In a pump head that clamps onto tyre valves, a cam at the centre moves this part outward to squeeze a rubber grommet against a screwed cap. Distances are from the part's cam end when released. It slides through a flat-sided hole, 10.8 × 9.6 mm, as far as 3.3 mm, then in a round 14.4 mm bore where a 12 × 1.5 mm O-ring must seal it. The grommet begins 9 mm out. The cam lifts the part by up to 1.3 mm. Air at 11 bar passes through the middle, unless a 5 mm rubber ball shuts it from the cam side. The part must also house a brass blade, 1 mm thick, with a bar 9.6 mm wide and a 2.4 mm tail that reaches the cam, and leave room for a Presta valve's tip. Each pump has two: 200,000 a year.

With the ball on its seat, pressure drives the pusher outward with 1.1 × 163 = 179 N, so it needs a broad face on the rubber. A 14.1 mm flange, 2 mm thick, gives that face and backs the O-ring. The ring sits on a 12 mm body and is squeezed 20%.

There is no second flange: the step in the head's bore closes the other side of the seal's space. The pusher can therefore be moulded along its axis, and no parting line crosses the seal or the ball's seat.

The nose is 10.4 × 9.2 mm, so the flat-sided hole stops it turning. A 45° seat, 3.8 mm wide, takes the ball and leads to a 3 mm passage. Towards the grommet this opens to a 5.8 mm pocket for the Presta tip, crossed by a slot 4.8 mm deep for the blade. Acetal slides well on the cam and in the bore.

The part in CadQuery (millimetres):

```python
"""Pusher."""

import math

import cadquery as cq

RIB_DRAFT = 0.6
LAND = 1.05
LARGE_ROOT = 6
LARGE_LAND = LARGE_ROOT + LAND
AIR_D = 3
PORT_FLOOR = 8.7
CAM_LOW = 5.4
PUSHER_L = 9
PUSHER_FLANGE = 7
PUSHER_NOSE = (10.4, 9.2, 3)
PUSHER_POCKET = 5.8
PUSHER_SLOT = 4.8
DEPRESSOR_W = 9.6
DEPRESSOR_T = 1
SHUTTLE_SEAT = 3.8


step, pocket = PORT_FLOOR - CAM_LOW, PUSHER_POCKET / 2

nose_width, nose_depth, nose_radius = PUSHER_NOSE
nose = (
    cq.Workplane("XY", origin=(0, 0, step))
    .workplane(invert=True)
    .placeSketch(cq.Sketch().rect(nose_width, nose_depth).vertices().fillet(nose_radius))
    .extrude(step, taper=RIB_DRAFT)
)

body = (
    cq.Workplane("XZ")
    .polyline([
        (0, step),
        (LARGE_ROOT - 0.04, step),
        (LARGE_ROOT, PUSHER_FLANGE),
        (LARGE_LAND, PUSHER_FLANGE),
        (LARGE_LAND, PUSHER_L),
        (0, PUSHER_L),
    ])
    .close()
    .revolve(360, (0, 0, 0), (0, 1, 0))
)

bore = (
    cq.Workplane("XZ")
    .polyline([
        (0, 0),
        (SHUTTLE_SEAT / 2, 0),
        (AIR_D / 2, (SHUTTLE_SEAT - AIR_D) / 2),
        (AIR_D / 2, 2.4),
        (pocket, 3.8),
        (pocket + 0.1, PUSHER_L),
        (0, PUSHER_L),
    ])
    .close()
    .revolve(360, (0, 0, 0), (0, 1, 0))
)

# The slot is widest at the top; at its floor it still leaves the blade (DEPRESSOR) 0.3 mm of play in width and 0.25 mm in thickness.
flare = 2 * PUSHER_SLOT * math.tan(math.radians(RIB_DRAFT))
slot = (
    cq.Workplane("XY", origin=(0, 0, PUSHER_L))
    .workplane(invert=True)
    .rect(DEPRESSOR_W + 0.3 + flare, DEPRESSOR_T + 0.25 + flare)
    .extrude(PUSHER_SLOT, taper=RIB_DRAFT)
)

result = nose.union(body).cut(bore).cut(slot)
```
